It carries the sprung left wheel arm of a robot vacuum cleaner (500,000 a year) and, being near motor and wiring, must be V-0 plastic. Places are in mm left of the robot's centre, ahead of it and over the floor: the arm turns on 3 mm pins, knurled where the housing holds them, 64 ahead, 23 up; its 72 mm tyre, 108.5 to 125.5 left, rises until the axle is 1 behind, 36 up, where a 32 mm drum round the axle, ending 141 left, must find a stop for 115 N. A spring pulls rearward with about 14 N from the arm, 133 left; a switch with two 2 mm pegs, 6.5 apart fore and aft, sits at (118, 52, 61), a plug with two, 7 apart crosswise, at (93, 66, 59); 2.2 mm screws enter a plate 25.4 up at (84, 75.5), (138, −50) and (112, −50). Room above that plate: 80 left (107 left behind 34 ahead, beside the cleaning head's bay) to 153 radius, from 44 behind to 71 ahead, under a deck 73.6 up (71.1 within 101 radius), open over the tyre to 77 from 107.3 to 130.6 left and from 26.5 behind to 16.5 ahead.

The arm needs a box open to the floor, with stops, switch and spring hung from its roof, so I mould it in V-0 PC-ABS and draw it vertically. The roof is 1.6 mm thick, the main walls 2.4 to 3.1 mm.

The raised tyre reaches 72 mm over the floor, but the roof's inside is at 69.4 mm. A blister through the deck's opening lifts it there to 73.2 mm, which leaves 1.2 mm above the tyre, or about 0.7 mm once the tyre is stretched onto its rim. The blister's front lower edge comes nearer: 0.85 mm, or about 0.4 mm with the tyre stretched, which a moulded tyre's run-out can use up. That edge needs a 0.8 mm chamfer before the part is made; it then clears by 0.7 mm too.

The stop is a plate of 10 × 2.4 mm, tied by a web to the outer wall and ending 52 mm up, right over the axle: 115 N gives 4.8 MPa. A second stop ends the arm's drop.

The spring hooks on a 4.4 mm post, 34 mm behind the centre; a toe on its tip keeps the hook on. The mould reaches the toe's hidden face through a window in the roof, so that needs no slide. The pivot holes do need side pins, and at 2.98 mm they let the pins' knurls bite. Three ears, 2 mm thick, take the screws.

The part in CadQuery (millimetres):

```python
"""Left wheel housing. +x is the robot's left and +y is ahead; z runs down, from 0 at the robot's top to the floor at 92."""

import math
import cadquery as cq

WALL = 2.4
THIN = 1.6
DRAFT = 0.6
SMALL_CLEAR = 2.5
PIN_TIGHT = 0.02
GLUE_GAP = 0.08
SIDES = (1, -1)
PLATE_Z = 66.6
PLUG_L, PLUG_W, PLUG_H, SOCKET_H, PLUG_GAP, PLUG_PEG_X, PLUG_SEAT_D = 13, 5.5, 4, 5, 0.4, 3.5, 1.92
PLUG_STACK = SOCKET_H + PLUG_GAP + PLUG_H
WHEEL_PLUG = (93, 66.2)
SHELF_Z = 23.4
AXLE, ARM_PIVOT, ARM_SWING = (0, 87), (64, 69), 27
ARM_X = 126.3
ARM_SEAM_X = 132.6
LOBE_R = (14, 11, 13.5, 16, 16)
SPRING_LUG = (49, 33)
SPRING_ANCHOR = (-34, 26)
SPRING_X = 133
SPRING_POST_D = 4.4
TOE_W, TOE_REACH, TOE_GAP, SHUT_OFF_DRAFT = 3, 3.7, 0.5, 3  # a toe on the post keeps the spring's hook: width, reach from the post's axis, room from the hook's middle
HOUSING_R, HOUSING_X, HOUSING_Y, HOUSING_Z = 152.6, (80.4, 107.2), (-44.1, 34.2, 71), (21, 73.4)
HOUSING_SCREWS = [(84, 75.5), (138, -50), (112, -50)]
DROP_SWITCH_AT = (118, 52)
DROP_SWITCH_Z = 31
BLISTER_Z = 17.2
ARM_STOP_X = 138.6


def polar(r, angle, about=(0, 0)):
    return about[0] + r * math.cos(math.radians(angle)), about[1] + r * math.sin(math.radians(angle))


def heading(a, b):
    return math.degrees(math.atan2(b[1] - a[1], b[0] - a[0]))


def swung(point, angle, about):
    return polar(math.dist(about, point), heading(about, point) + angle, about)


def block(x0, x1, y0, y1, start, end, draft=DRAFT):
    """A rectangle extruded: true at start, and narrowing by the draft toward end."""
    middle = ((x0 + x1) / 2, (y0 + y1) / 2, start)
    return cq.Workplane("XY", origin=middle).rect(x1 - x0, y1 - y0).extrude(end - start, taper=draft)


def post(d, centre, start, end):
    """A disc extruded: true at start, and narrowing by the draft toward end."""
    height = abs(end - start)
    way = cq.Vector(0, 0, 1 if end > start else -1)
    tip_r = d / 2 - height * math.tan(math.radians(DRAFT))
    return cq.Workplane(obj=cq.Solid.makeCone(d / 2, tip_r, height, cq.Vector(*centre, start), way))


def holes(d, centres, start, end):
    return cq.Workplane("XY", origin=(0, 0, start)).pushPoints(centres).circle(d / 2).extrude(end - start)


def link(a, ra, b, rb, start, end):
    """Two circles and their outer tangents, extruded."""
    way, spread = heading(a, b), math.degrees(math.acos((ra - rb) / math.dist(a, b)))
    near = [polar(ra, way + t, a) for t in (spread, 180, -spread)]
    far = [polar(rb, way + t, b) for t in (-spread, 0, spread)]
    return (
        cq.Workplane("XY", origin=(0, 0, start))
        .moveTo(*near[0])
        .threePointArc(near[1], near[2])
        .lineTo(*far[0])
        .threePointArc(far[1], far[2])
        .close()
        .extrude(end - start)
    )


def housing_body(end):
    (motor_x, wheel_x), (rear, step, front) = HOUSING_X, HOUSING_Y
    return (
        block(wheel_x, 170, rear, front, PLATE_Z, end)
        .union(block(motor_x, 170, step, front, PLATE_Z, end))
        .intersect(post(2 * HOUSING_R, (0, 0), PLATE_Z, end))
    )


def plug_block(at, grow, front, start, end, draft=DRAFT):
    """The outline of a module's plug, carried on to the wall in front of it."""
    return block(at[0] - PLUG_L / 2 - grow, at[0] + PLUG_L / 2 + grow, at[1] - PLUG_W / 2 - 0.4 * grow, front, start, end, draft)


def arm_room():
    """The room for the arm."""
    inner, rear, front, cheek = HOUSING_X[0] + 3.1, HOUSING_Y[0] + WALL, HOUSING_Y[2] - WALL, ARM_SEAM_X + 2.2
    outline = block(90, 170, rear, 61.4, rim, floor).union(block(inner, cheek, 20, front, rim, floor))
    thin_wall = post(2 * (HOUSING_R - THIN), (0, 0), rim, floor).intersect(block(0, 170, 38, 80, rim, floor))
    return outline.intersect(post(2 * (HOUSING_R - 3), (0, 0), rim, floor).union(thin_wall))


def anchor_window():
    """The window beside the spring's post, through which the mould reaches the face of its toe."""
    face = SPRING_ANCHOR[1] + TOE_GAP
    grow = (face - roof) * math.tan(math.radians(SHUT_OFF_DRAFT))
    x, y = anchor
    return block(
        x - TOE_W / 2 - grow, x + TOE_W / 2 + grow, y - TOE_REACH - grow, y + grow, roof, face, SHUT_OFF_DRAFT
    ).cut(post(SPRING_POST_D - 0.2, anchor, face, roof))


roof, rim = HOUSING_Z
floor = roof + THIN

part = housing_body(roof).union(housing_body(rim))
for p in HOUSING_SCREWS:
    part = part.union(link(p, 3.4, (p[0], p[1] + (3.8 if p[1] < 0 else -3.8)), 3.3, PLATE_Z, PLATE_Z + 2))
part = part.union(block(HOUSING_X[1] + 0.6, ARM_X + 3.8, -26, 16, roof, BLISTER_Z))

# The room for the arm, and the blister's room over the tyre
part = part.cut(arm_room())
part = part.cut(block(100, ARM_X + 3.8 - THIN, -26 + THIN, 16 - THIN, floor, BLISTER_Z + THIN))

# Stops of the arm, anchor of the spring, plinth of the drop switch
# The robot's weight stands on a bracket of the outer wall, right over the axle's bearing
y, z = swung(AXLE, ARM_SWING, ARM_PIVOT)
stop_z = z - LOBE_R[4] + 0.15
bracket = block(ARM_STOP_X, HOUSING_R - 1.5, y - WALL / 2, y + WALL / 2, floor, stop_z).union(
    block(ARM_STOP_X, ARM_STOP_X + WALL, y - 5, y + 5, floor, stop_z)
)
anchor, tip = (SPRING_X, SPRING_ANCHOR[0]), SPRING_ANCHOR[1] + 4
part = (
    part.union(bracket)
    .union(block(ARM_X - 4, ARM_X + 2.4, SPRING_LUG[0] - 6.3, SPRING_LUG[0] - 3.2, floor, SPRING_LUG[1]))
    .union(block(ARM_X, ARM_X + 2.2, SPRING_LUG[0] - 20, SPRING_LUG[0] - 4, floor, SPRING_LUG[1] - 2.4))
    .union(post(SPRING_POST_D, anchor, floor, tip))
    .union(
        block(
            anchor[0] - TOE_W / 2, anchor[0] + TOE_W / 2, anchor[1] - TOE_REACH, anchor[1], SPRING_ANCHOR[1] + TOE_GAP, tip
        )
    )
    .cut(anchor_window())
)

switch_pegs = [(DROP_SWITCH_AT[0], DROP_SWITCH_AT[1] + s * 3.25) for s in SIDES]
for p in switch_pegs:
    part = part.union(post(5.6, p, floor, DROP_SWITCH_Z))
part = (
    part.cut(holes(2 + GLUE_GAP, switch_pegs, roof, DROP_SWITCH_Z))
    .cut(holes(SMALL_CLEAR, HOUSING_SCREWS, PLATE_Z, rim))
    .cut(cq.Workplane("YZ", origin=(70, 0, 0)).center(*ARM_PIVOT).circle((3 - PIN_TIGHT) / 2).extrude(90))
)

# For the chassis's socket and for the spring's lug
ledge = SHELF_Z + PLUG_STACK
part = part.cut(plug_block(WHEEL_PLUG, 2.2, 75, roof, ledge))
part = part.cut(block(ARM_X - 1, 145, 59, 75, roof, SPRING_LUG[1] + 4))

# Ledge of the module's plug
plug_pegs = [(WHEEL_PLUG[0] + s * PLUG_PEG_X, WHEEL_PLUG[1]) for s in SIDES]
part = part.union(plug_block(WHEEL_PLUG, 0.5, HOUSING_Y[2] - 1.5, ledge, ledge + WALL, draft=0))
part = part.cut(holes(PLUG_SEAT_D, plug_pegs, ledge, ledge + WALL))

result = part
```
